Behind the front of a lifting trolley's base, arm ends swing to within 1.7 mm of the panel that I'd like you to design. It keeps fingers out and should still let air and water through. Datum is the trolley's centre line and the floor. Two upright aluminium angles, 2 mm thick, take the panel on their front faces. Their 4 mm blind rivets sit at 164 mm either side of the centre, 156 and 213 mm above the floor, and want a total grip of 3 to 5 mm. The angles' outer corners are at 176 mm, where the side panels pass. Cover from just above the frame's underside at 101 mm up to 228 mm. Hands and knees will brush against it. Wet, two a year, powder coated.

With moving metal 1.7 mm behind it, the panel must stop a fingertip almost at its surface. Round holes of 5 mm come close, but ISO 13857 asks for 5 mm of distance behind them, and sheet and gap give only about 3.2 mm, so they fall short by 1.8 mm. All these holes are therefore 4 mm, for which the standard asks only 2 mm. I stagger them 12 mm apart in 11 rows of 26, which leaves 8 mm of metal between holes and opens about 10% of the field.

The folded panel is 344 × 125 mm, from 103 to 228 mm above the floor. It ends 4 mm short of each corner, so it clears the side panels. A plain border, 8.5 mm above and below and 17 mm at the sides, leaves room for the rivets, but it does not make a flat sheet stiff enough. Even with its ends clamped and no holes, a knee that presses the middle of a flat sheet with 100 N bends it 6 mm there and 1.8 mm at the arms, 100 mm off the centre, so it touches them. The panel therefore has a 12 mm lip along top and bottom, folded back on a press brake and ending 148 mm either side of the centre, clear of the angles. The same push then moves it about 0.5 mm at the arms. The arm ends turn within 33 mm of pivots 162 mm above the floor, so they pass between the lips. A notch at each end of a lip, 2 mm wide and 4 mm deep, keeps the fold from tearing the sheet.

The material is 5052 aluminium, 1.52 mm thick, which does not rust at 286 hole edges. With the 2 mm angle the grip is 3.5 mm. A turret punch makes holes and outline with standard tools, so two a year need no die. The rivet holes are 4.3 mm, to allow for the powder. Before coating, the outline and the fronts of the holes are broken by 0.3 mm, so that they don't cut hands and knees; so small a break is noted in the program, not modelled.

The model, in build123d:

```python
"""Lower end guard, drawn lying down: x from the trolley's centre line, y up from the floor; its back lies on z = 0, its front faces +z and its lips point to -z.

Before coating, break the outline and the fronts of the holes by 0.3; this is left out of the model.
"""

import math
from build123d import *

T_THIN = 1.52
T_CHANNEL = 3.04
T_PAD = 12.7
T_GUARD = T_THIN
COATED_RIVET_HOLE = 4.3  # 4.1 once the powder is on
WHEEL_D = 110
AXLE_Z = WHEEL_D / 2
BLOCK_H = 33.3
RAIL_H = 40
BASE_X = 176
BASE_FRONT = -393
BASE_END = 488
RAIL_Z = AXLE_Z + BLOCK_H + T_PAD
RAIL_TOP = RAIL_Z + RAIL_H
RAIL_MID = RAIL_Z + RAIL_H / 2
ROLLER_D = 35
CHANNEL_GAP = ROLLER_D + 0.6
LUG_DROP = T_CHANNEL + ROLLER_D / 2  # from a frame's face to its pivots
LOCK_Y = 118
LOCK_Z = RAIL_TOP + T_CHANNEL + CHANNEL_GAP / 2
LOCK_WINDOW = 40  # round hole in the far side guard
RESCUE_H = 86
BAY_W = 102
RESCUE_SCREWS = [(x * 110, z) for x in (-1, 1) for z in (19, 78)]
RESCUE_SWITCH = (-83, 49)
ARM = 770
ARM_LOW = 9.4
FOOT_Z = RAIL_TOP + LUG_DROP
SIN = math.sin(math.radians(ARM_LOW))
TOP_Z = FOOT_Z + 2 * ARM * SIN
POST_X, POST_Y, DECK_TUBE = 170, 470, 32
FRAME_Z = TOP_Z + LUG_DROP
FRAME_MID = FRAME_Z + DECK_TUBE / 2
DECK_IN = POST_X - DECK_TUBE / 2
DECK_END = POST_Y + DECK_TUBE / 2
PERF_D, PERF_PITCH = 5, (12, 10.4)
ARM_PERF_D = 4  # for this guard, as the arms pass just behind it
LIP, LIP_X, LIP_RELIEF = 12, 148, (2, 4)  # depth of the folded lips, from the front; where they end; the notch there, wide and deep
SKIRT, SKIRT_RIVETS = (293, 463), (-445, 0, 445)
GUARD_LOW, GUARD_STEP, GUARD_TOP, GUARD_GAP = 103, 228, 388, 4
SIDE_TOP = 360  # top of the side and rear guards
FLAP_X = DECK_IN - 25
STRIP_HOLE = 12
STRIP_END = 15
LEDGE_HOLE = 9
RAIL_RIVETS = (-330, -90, 150, 330)
LEDGE_RIVETS = (-420, 0, 420)
UPPER_RIVETS = (GUARD_STEP + STRIP_END, SIDE_TOP - STRIP_END + 5)
LOWER_RIVETS = (RAIL_TOP + STRIP_END, GUARD_STEP - STRIP_END)
SIDES = (-1, 1)


def perforations(field):
    x, y, columns, rows = field
    return [(x + (i + j % 2 / 2) * PERF_PITCH[0], y + j * PERF_PITCH[1]) for j in range(rows) for i in range(columns)]


def field(x0, x1, y0, y1):
    """As many staggered holes as go between these limits, centred."""
    columns, rows = int((x1 - x0) / PERF_PITCH[0] + 0.5), int((y1 - y0) / PERF_PITCH[1]) + 1
    return ((x0 + x1 - (columns - 0.5) * PERF_PITCH[0]) / 2, (y0 + y1 - (rows - 1) * PERF_PITCH[1]) / 2, columns, rows)


def guard(corners, rivets, fields, others=(), perf_d=PERF_D):
    """Perforated sheet with a plain border."""
    holes = [(p, COATED_RIVET_HOLE) for p in rivets] + [(p, perf_d) for f in fields for p in perforations(f)] + list(others)
    with BuildPart() as sheet:
        extrude(Face(Wire.make_polygon(corners), [Wire.make_circle(d / 2, Plane(origin=p)) for p, d in holes]), amount=T_GUARD, dir=(0, 0, 1))
    return sheet.part


def oblong(x0, x1, y0, y1):
    return [(x0, y0), (x1, y0), (x1, y1), (x0, y1)]


END_X, SIDE_Y, END_RIVET_X, SIDE_RIVET_Y = BASE_X - GUARD_GAP, BASE_END - GUARD_GAP, BASE_X - STRIP_HOLE, BASE_END - STRIP_HOLE
SIDE_RIVETS = ([(y, RAIL_MID) for y in RAIL_RIVETS] + [(y, SIDE_TOP - LEDGE_HOLE) for y in LEDGE_RIVETS] + [(-SIDE_RIVET_Y, z) for z in UPPER_RIVETS]
               + [(BASE_FRONT + STRIP_HOLE, z) for z in LOWER_RIVETS] + [(SIDE_RIVET_Y, z) for z in LOWER_RIVETS + UPPER_RIVETS])
SIDE_OUTLINE = [(BASE_FRONT, GUARD_LOW), (SIDE_Y, GUARD_LOW), (SIDE_Y, SIDE_TOP), (-SIDE_Y, SIDE_TOP), (-SIDE_Y, GUARD_STEP), (BASE_FRONT, GUARD_STEP)]
SIDE_FIELD = field(10 - SIDE_RIVET_Y, SIDE_RIVET_Y - 10, GUARD_STEP + 8, SIDE_TOP - 20)
BAY_NOTCH = (BAY_W / 2 + 0.5, RAIL_TOP + RESCUE_H + 0.5)
CAM_SWITCH_PITCH, CAM_SWITCH_HOLE = 36, 10
CAM_SWITCH_SCREWS = [(x * CAM_SWITCH_PITCH / 2, y * CAM_SWITCH_PITCH / 2) for x in SIDES for y in SIDES]
RESCUE_HOLES = ([((x, RAIL_TOP + z), PERF_D) for x, z in RESCUE_SCREWS + [(RESCUE_SWITCH[0] + x, RESCUE_SWITCH[1] + y) for x, y in CAM_SWITCH_SCREWS]]
                + [((RESCUE_SWITCH[0], RAIL_TOP + RESCUE_SWITCH[1]), CAM_SWITCH_HOLE)])
END_OUTLINE = [(-END_X, GUARD_STEP), (END_X, GUARD_STEP), (END_X, SIDE_TOP), (FLAP_X, SIDE_TOP), (FLAP_X, GUARD_TOP), (-FLAP_X, GUARD_TOP), (-FLAP_X, SIDE_TOP), (-END_X, SIDE_TOP)]
END_FIELDS = [field(9 - END_RIVET_X, END_RIVET_X - 9, GUARD_STEP + 7, SIDE_TOP - 10), field(10 - FLAP_X, FLAP_X - 10, SIDE_TOP, GUARD_TOP - 7)]
GUARDS = {  # outline, rivets, fields of holes, other holes
    "upper_side_guard": (oblong(-DECK_END, DECK_END, *SKIRT), [(y, FRAME_MID) for y in SKIRT_RIVETS], [field(12 - DECK_END, DECK_END - 12, SKIRT[0] + 10, FRAME_MID - 9)]),
    "lower_side_guard": (SIDE_OUTLINE, SIDE_RIVETS, [field(BASE_FRONT + 22, SIDE_RIVET_Y - 10, RAIL_MID + 12, GUARD_STEP), SIDE_FIELD]),
    "far_side_guard": (SIDE_OUTLINE, SIDE_RIVETS, [field(*ends, RAIL_MID + 12, GUARD_STEP) for ends in ((BASE_FRONT + 22, LOCK_Y - 28), (LOCK_Y + 28, SIDE_RIVET_Y - 10))] + [SIDE_FIELD],
                       [((LOCK_Y, LOCK_Z - 4), LOCK_WINDOW)]),
    "end_guard": (END_OUTLINE, [(x * END_RIVET_X, z) for x in SIDES for z in UPPER_RIVETS], END_FIELDS),
    "lower_end_guard": (oblong(-END_X, END_X, GUARD_LOW, GUARD_STEP), [(x * END_RIVET_X, z) for x in SIDES for z in LOWER_RIVETS], [field(9 - END_RIVET_X, END_RIVET_X - 9, GUARD_LOW + 7, GUARD_STEP - 7)]),
    "rear_guard": ([(-END_X, GUARD_LOW), (-BAY_NOTCH[0], GUARD_LOW), (-BAY_NOTCH[0], BAY_NOTCH[1]), BAY_NOTCH, (BAY_NOTCH[0], GUARD_LOW), (END_X, GUARD_LOW), (END_X, SIDE_TOP), (-END_X, SIDE_TOP)],
                   [(x * END_RIVET_X, z) for x in SIDES for z in LOWER_RIVETS + UPPER_RIVETS], [field(9 - END_RIVET_X, END_RIVET_X - 9, GUARD_STEP + 14, SIDE_TOP - 7)], RESCUE_HOLES),
}

panel, high = guard(*GUARDS['lower_end_guard'], perf_d=ARM_PERF_D), GUARD_STEP - GUARD_LOW
with BuildPart() as folded:
    add(panel)
    with Locations((0, GUARD_LOW, 0), (0, GUARD_STEP, 0)):  # room for the folds and the notches at their ends
        Box(2 * (LIP_X + LIP_RELIEF[0]), 2 * LIP_RELIEF[1], 4 * T_GUARD, mode=Mode.SUBTRACT)
    with BuildSketch(Plane.YZ):  # both lips with their folds
        with Locations(((GUARD_LOW + GUARD_STEP) / 2, T_GUARD - LIP)):
            RectangleRounded(high, 2 * LIP, 2 * T_GUARD)
            RectangleRounded(high - 2 * T_GUARD, 2 * (LIP - T_GUARD), T_GUARD, mode=Mode.SUBTRACT)
            Rectangle(2 * high, 2 * LIP, align=(Align.CENTER, Align.MAX), mode=Mode.SUBTRACT)
            Rectangle(high - 2 * LIP_RELIEF[1], 3 * LIP, mode=Mode.SUBTRACT)
    extrude(amount=LIP_X, both=True)

result = folded.part
```
